- Gives an M3 screw something to hold in an aluminium rail, to fasten a light plastic cover.
- The rail is 14 mm deep, with a plain 5 mm hole right through.
- The screw comes from the cover's side. Its tip ends 2.5 mm short of the rail's far face.
- The far side is out of reach once the actuator is mounted, so the part must stay in place by itself when the cover is taken off.
- Load: the screw's tightening by hand, nothing more.
- 40 a year.

The hole is already larger than an M3 thread, so the thread has to be brought in. This is a flanged sleeve, put in from the far side before mounting and glued there. The 6.3 mm flange, 1.5 mm thick, cannot pass the 5 mm hole, so the screw pulls it tight against the rail and the glue only has to stop it turning or dropping out.

The sleeve is 4.9 mm across, which leaves a thin film for the glue, and 7 mm long, half the rail's depth. The screw's tip therefore engages about 4.5 mm, one and a half diameters. The thread runs right through, so a slightly longer screw does no harm.

It is turned from free-cutting brass bar and tapped. A 0.3 mm chamfer leads it into the hole.

The part in build123d (millimetres):

```python
"""Cover nut."""

from build123d import *

COLLAR_D = 6.3
COLLAR_T = 1.5
COLLAR_SPIGOT = 4.9
COVER_NUT_L = 7
LEAD_IN = 0.3


def half_section(*points):
    """A sketch of (radius, z) points, to be revolved about z."""
    with BuildSketch(Plane.XZ) as sketch:
        Polygon(*dict.fromkeys(points), align=None)
    return sketch.sketch


def collar_outline(length):
    r = COLLAR_SPIGOT / 2
    return [(r - LEAD_IN, -length), (r, LEAD_IN - length), (r, 0), (COLLAR_D / 2, 0), (COLLAR_D / 2, COLLAR_T)]


inside = 3
length = COVER_NUT_L

with BuildPart() as part:
    revolve(half_section((inside / 2, -length), *collar_outline(length), (inside / 2, COLLAR_T)), Axis.Z)

result = part.part
```
